- Carries the tilting head of a small rotary table on a mill; 2,000 a year.
- Datum: sole z = 0; tilt axis along y at x = 0, z = 25.
- Mill: two M8 or 3/8 in cap screws in one T-slot along x, reached from above.
- Head: y ±49.5 at the tilt axis, on a 12 mm pin that must not creep. It covers x −9.5 to 102 when level, −42 to 9 upright; lowest faces z = 16 and 15.5.
- Clamp: M8 screw 24 mm from the axis, moving from 1° to 91° above +x. It grips between y = −51.5 and −66 with 6.4 kN.
- Level stop: M6 screw at x 64, y 45, lockable, 550 N. Upright stop: lands at x −14, y 40, z 11.5.
- Scale: 12 mm strip round the axis at radius 34, centred on y = −58.5; M4 screws at x = −10 on top and z = 7.5 behind.
- Sole within 160 x 140 mm. Oil and chips.

The base needs two ears tied by a stiff plate, with bosses and draft, so it is sand-cast iron, machined where it mates.

The clamped ear fills the 14.5 mm grip. Its slot is 9 mm wide and runs from −3° to 102°, past the screw's travel at both ends, so the stops end the swing and not the slot. The ear's rim, at radius 34, is the scale's seat and leaves 5.5 mm outside the slot. The plain ear stands 0.2 mm off the head; an M5 set screw in it holds the pin. Both 12 mm holes are reamed in one pass.

The plate is 11.5 mm thick, which puts its top where the upright stop lands. Bolt holes at x = −18 and 85 lie clear of the head when it is level and upright respectively. Their seats are sunk to z = 5.5, so a 9.5 mm high 3/8 in head ends at 15.0, just under the upright head. A second M5 hole, from the side, locks the level stop.

CAD program (FreeCAD, mm):

```python
"""Base."""

import FreeCAD as App
import Part
from FreeCAD import Vector
from math import cos, radians, sin, tan

EDGE = 0.5
DRAFT, STOCK, CAST_R = 1, 2, 3
PLATE_T = 11.5
NOSE_X, NOSE_Y, NOSE_R = -38.5, (-11, 19), 20
TAIL_X, TAIL_Y = 103.5, (-14, 24)
FRONT_CORNER_X, REAR_CORNER_X, NEAR_Y, FAR_Y = -24, 84, -48.5, 60
PIVOT_Z, PIVOT_D = 25, 12
EAR_OUT, EAR_IN, EAR_FRONT, EAR_R, EAR_EDGE = -66, -51.5, -17, 34, 1  # the slotted ear
ROOT_R = 2.286  # blend under the slotted ear
LUG_IN, LUG_R, LUG_LEAN = 49.7, 18, 5  # the plain ear
CLAMP_R = 24
ARC_W, ARC_FROM, ARC_TO = 9, -3, 102
BOLTS, BOLT_D, BOLT_SEAT_D, BOLT_SEAT_Z = [(x, 2) for x in (-18, 85)], 10, 16, 5.5  # for M8 or 3/8 cap screws; in line
PAD_AT, PAD_SIZE, PAD_Z, STOP_LOCK_Z = (64, 45), (22, 18), 12.5, 6
PIVOT_LOCK_Y = (LUG_IN + FAR_Y) / 2
SCALE_Y = -58.5
SCALE_SCREW_X, SCALE_SCREW_Z = -10, 7.5
PITCH = {3: 0.5, 4: 0.7, 5: 0.8, 6: 1, 8: 1.25}  # ISO metric coarse
FAR = 300  # beyond any piece


def polar(r, angle):
    return Vector(r * cos(radians(angle)), 0, r * sin(radians(angle)))


def side(x, z, y=0):
    """A point measured from the pivot's axis."""
    return Vector(x, y, PIVOT_Z + z)


BASE_TAPS = {
    "stop": (Vector(*PAD_AT, PAD_Z), Vector(0, 0, -1), 6, 14.5, 16),
    "scale top": (Vector(SCALE_SCREW_X, SCALE_Y, PIVOT_Z + EAR_R), Vector(0, 0, -1), 4, 5.3, 6.4),
    "scale foot": (Vector(EAR_R, SCALE_Y, SCALE_SCREW_Z), Vector(-1, 0, 0), 4, 6, 8),
    "pivot lock": (Vector(-LUG_R - EDGE, PIVOT_LOCK_Y, PIVOT_Z), Vector(1, 0, 0), 5, 15, 17),
    "stop lock": (Vector(PAD_AT[0], FAR_Y, STOP_LOCK_Z), Vector(0, -1, 0), 5, 13.5, 15),
}


def outline(corners):
    """A closed wire around (point, radius) corners."""
    bends = []
    for i, (place, r) in enumerate(corners):
        back = (corners[i - 1][0] - place).normalize()
        on = (corners[(i + 1) % len(corners)][0] - place).normalize()
        if r:
            half = back.getAngle(on) / 2
            middle = place + (back + on).normalize() * (r / sin(half) - r)
            bends.append((place + back * (r / tan(half)), middle, place + on * (r / tan(half))))
        else:
            bends.append((place,))
    edges = []
    for i, bend in enumerate(bends):
        if len(bend) > 1:
            edges.append(Part.Arc(*bend).toShape())
        edges.append(Part.LineSegment(bend[-1], bends[(i + 1) % len(bends)][0]).toShape())
    return Part.Wire(edges)


def prism(corners, along):
    return Part.Face(outline(corners)).extrude(along)


def drafted(corners, foot, taper, *levels):
    """A solid between two levels; its (x, y, radius) corners hold at z = foot and draw in above."""
    sections = []
    for z in levels:
        inset = (z - foot) * tan(radians(taper))
        places = [Vector(x, y, z) for x, y, r in corners]
        section = []
        for i, place in enumerate(places):
            before = (place - places[i - 1]).normalize()
            after = (places[(i + 1) % len(places)] - place).normalize()
            shift = (after - before) * (inset / before.cross(after).z)
            section.append((place + shift, abs(corners[i][2] - inset)))
        sections.append(outline(section))
    return Part.makeLoft(sections, True, True)


def tapped(at, along, d, thread, depth):
    """What a 118 degree drill, and a tap after it, take away."""
    drill = round(d - PITCH[d], 1)
    return Part.makeCylinder(d / 2, thread, at, along).multiFuse([
        Part.makeCylinder(drill / 2, depth - thread, at + along * thread, along),
        Part.makeCone(drill / 2, 0, 0.3 * drill, at + along * depth, along),
    ])


top, out, r = PLATE_T - PIVOT_Z, EAR_OUT - STOCK - 1, EAR_R + STOCK
sole = -PIVOT_Z - STOCK

plan = drafted([
    (NOSE_X, NOSE_Y[1], NOSE_R), (NOSE_X, NOSE_Y[0], NOSE_R),
    (EAR_FRONT + EDGE, out, CAST_R), (r, out, CAST_R), (r, NEAR_Y, 0),
    (REAR_CORNER_X, NEAR_Y, CAST_R), (TAIL_X, TAIL_Y[0], CAST_R), (TAIL_X, TAIL_Y[1], CAST_R),
    (REAR_CORNER_X, FAR_Y, CAST_R), (FRONT_CORNER_X, FAR_Y, CAST_R),
], -STOCK, DRAFT, 0, PIVOT_Z + r + STOCK)

plate = plan.common(Part.makeBox(2 * FAR, 2 * FAR, PLATE_T + STOCK, Vector(-FAR, -FAR, -STOCK)))
plate = plate.makeFillet(1, [e for e in plate.Edges if e.CenterOfMass.z > PLATE_T - 0.01])

ear = prism([
    (side(-r, sole), 0), (side(r + 1, sole), 0), (side(r + 1, r), 0),
    (side(EAR_FRONT + 1, r), 0), (side(EAR_FRONT, top), CAST_R), (side(-r, top), 0),
], Vector(0, -FAR, 0))

lean = radians(LUG_LEAN)
foot = (LUG_R - top * sin(lean)) / cos(lean)
lug = prism([
    (side(-r, sole), 0), (side(r, sole), 0), (side(r, top), 0), (side(foot, top), CAST_R),
    (side(0, LUG_R / sin(lean)), LUG_R),  # the flanks meet here
    (side(-foot, top), CAST_R), (side(-r, top), 0),
], Vector(0, FAR, 0))

gap = prism([
    (Vector(-FAR, EAR_IN, PLATE_T), ROOT_R), (Vector(-FAR, LUG_IN, PLATE_T), 0),
    (Vector(-FAR, LUG_IN, FAR), 0), (Vector(-FAR, EAR_IN, FAR), 0),
], Vector(2 * FAR, 0, 0))
ears = ear.fuse(lug).cut(gap)

x, y = PAD_AT
dx, dy = PAD_SIZE[0] / 2, PAD_SIZE[1] / 2
pad = drafted([
    (x - dx, y - dy, 1.5), (x + dx, y - dy, 1.5), (x + dx, y + dy, 1.5), (x - dx, y + dy, 1.5),
], PLATE_T, 20, PLATE_T, PAD_Z)

# the plate's rounded rim stops at the ears' width
base = plate.cut(ears).multiFuse([plan.common(ears), pad]).removeSplitter()

seat = prism([  # of the scale
    (side(EAR_R, -EAR_R, NEAR_Y), 0), (side(EAR_R + 5, -EAR_R, NEAR_Y), 0),
    (side(EAR_R + 5, FAR, NEAR_Y), 0), (side(-EAR_R, FAR, NEAR_Y), 0),
    (side(-EAR_R, EAR_R, NEAR_Y), 0), (side(EAR_R, EAR_R, NEAR_Y), EAR_R),
], Vector(0, -FAR, 0))
base = base.cut(seat)
base = base.cut(Part.makeBox(2 * FAR, FAR, 2 * FAR, Vector(-FAR, EAR_OUT - FAR, -FAR)))
base = base.makeChamfer(EAR_EDGE, [e for e in base.Edges
                                   if abs(e.CenterOfMass.y - EAR_OUT) < 0.001 and e.CenterOfMass.z > PLATE_T])

axis, half, middle = side(0, 0, NEAR_Y), ARC_W / 2, (ARC_FROM + ARC_TO) / 2
inner, outer = CLAMP_R - half, CLAMP_R + half
slot = Part.Wire([
    Part.Arc(axis + polar(outer, ARC_FROM), axis + polar(outer, middle), axis + polar(outer, ARC_TO)).toShape(),
    Part.Arc(axis + polar(outer, ARC_TO), axis + polar(CLAMP_R, ARC_TO) + polar(half, ARC_TO + 90),
             axis + polar(inner, ARC_TO)).toShape(),
    Part.Arc(axis + polar(inner, ARC_TO), axis + polar(inner, middle), axis + polar(inner, ARC_FROM)).toShape(),
    Part.Arc(axis + polar(inner, ARC_FROM), axis + polar(CLAMP_R, ARC_FROM) + polar(half, ARC_FROM - 90),
             axis + polar(outer, ARC_FROM)).toShape(),
])
base = base.cut(Part.Face(slot).extrude(Vector(0, -FAR, 0)))

base = base.cut(Part.makeCylinder(PIVOT_D / 2, 2 * FAR, side(0, 0, -FAR), Vector(0, 1, 0)))
for x, y in BOLTS:
    base = base.cut(Part.makeCylinder(BOLT_D / 2, FAR, Vector(x, y, -1)))
    base = base.cut(Part.makeCylinder(BOLT_SEAT_D / 2, FAR, Vector(x, y, BOLT_SEAT_Z)))
for tap in BASE_TAPS.values():
    base = base.cut(tapped(*tap))

result = base
Part.show(result)
```
